Under the 2 mm steel deck of a coffee kiosk, a pair of these members takes the weight of a 62 kg coffee machine, 200 members a year. Each runs from front to back between two welded rails 40 mm square, whose facing sides are 385 mm apart, with its top level with theirs. Two of the machine's feet, 40 mm across, stand over its centre line, 108 and 378 mm behind the front rail's face; if the machine rocks on two diagonal feet, one foot brings 304 N, and spilt water may reach the member from above.

The worst place for the load is the front foot: 304 N at 108 from one end and 277 from the other gives 304 × 0.108 × 0.277 / 0.385 = 23.6 N m. A 40 x 40 x 2 tube in S235 has a section modulus of about 3,540 mm³, so the stress is 6.7 MPa. A smaller tube would carry it too. But 40 is the height of the rails, so this one meets them level at top and bottom with a full weld all round, and comes off the same stock.

It is sawn square to 385 and has no holes. The deck simply lies on it, and with both ends welded shut no water gets inside. The tube is as wide as a machine foot, so the foot's load goes straight down into the tube and the thin deck doesn't bend.

The part in OpenSCAD (millimetres):

```openscad
// Deck bearer, drawn about its own middle: x runs along it toward the rear, z is up, and the front rail's face is at x = -192.5.

$fn = 96;

PARTITION_Y = 140;
TUBE = 40;
TUBE_WALL = 2;
REAR_Y = 585;
CROSS_Y = PARTITION_Y + TUBE / 2;

front = CROSS_Y + TUBE / 2;
rear = REAR_Y - TUBE / 2;
length = rear - front;

module rounded_square(size, r) {
    offset(r = r) square(size - 2 * r, center = true);
}

rotate([90, 0, 90])
    linear_extrude(height = length, center = true)
        difference() {
            rounded_square(TUBE, TUBE_WALL + 1);
            rounded_square(TUBE - 2 * TUBE_WALL, 1);
        }
```
